A seal is wanted between a motor's rear casting and the small box that carries its power connector. Wires pass through the middle.

The box has a recess for it: 38.4 × 24.4 at the mouth, corners R3, 1.55 deep, walls leaning in by 3°. Both castings have a window of 30 × 17, corners R3. Taking the recess's centre as datum, the window is shifted 0.25 along the short side. Four M3 screws outside the recess pull the metal faces together, so the depth sets the squeeze. The pad opposite is milled flat; the recess is as cast.

It meets coolant and oil mist, up to about 100 °C, and must hold IP67. Yearly need: 30,000.

The recess floor is as cast, so the seal needs enough thickness to take up its unevenness. A 2 mm sheet closed to 1.55 is squeezed by 0.45, or 22%. NBR stands oil and coolant; 100 °C is near its upper limit, so ageing there has to be tested.

The outline is 38 × 24. With the leaning walls the recess measures about 38.24 × 24.24 at its floor, so the gasket drops in with 0.12 on each side. Rubber keeps its volume when squeezed, and what the walls hold back can spread into the window.

The opening matches the castings' 30 × 17 and its 0.25 shift, which leaves a web of 3.25 to 4 mm all round. The shape is flat, with one outline and one hole, so a steel-rule die cuts it from sheet.

The model, in build123d:

```python
"""Box gasket. The origin is on the power connector's axis, at the gasket's underside; the recess's centre lies at y = -9.25, and the window is shifted from it toward +y."""

from build123d import *

BOX_GASKET_T = 2
FLANGE_T = 12
COLLAR_T = 5
FRAME_L = 80
BRACKET_L = 27.5
FRAME_Z = FLANGE_T + COLLAR_T
BRACKET_Z = FRAME_Z + FRAME_L
POWER_Z = 101.5
WINDOW_W = 30
WINDOW_L = 17
WINDOW_R = 3
BOX_GASKET_W = 38
BOX_GASKET_L = 24
WING_MID_Z = BRACKET_Z + BRACKET_L / 2
WINDOW_AT = (0, POWER_Z - WING_MID_Z + 0.25)
FOOT_Y = POWER_Z - WING_MID_Z

with BuildPart() as gasket:
    with BuildSketch():
        with Locations((0, FOOT_Y)):
            RectangleRounded(BOX_GASKET_W, BOX_GASKET_L, 3)
        with Locations(WINDOW_AT):
            RectangleRounded(WINDOW_W, WINDOW_L, WINDOW_R, mode=Mode.SUBTRACT)
    extrude(amount=BOX_GASKET_T)

result = gasket.part
```
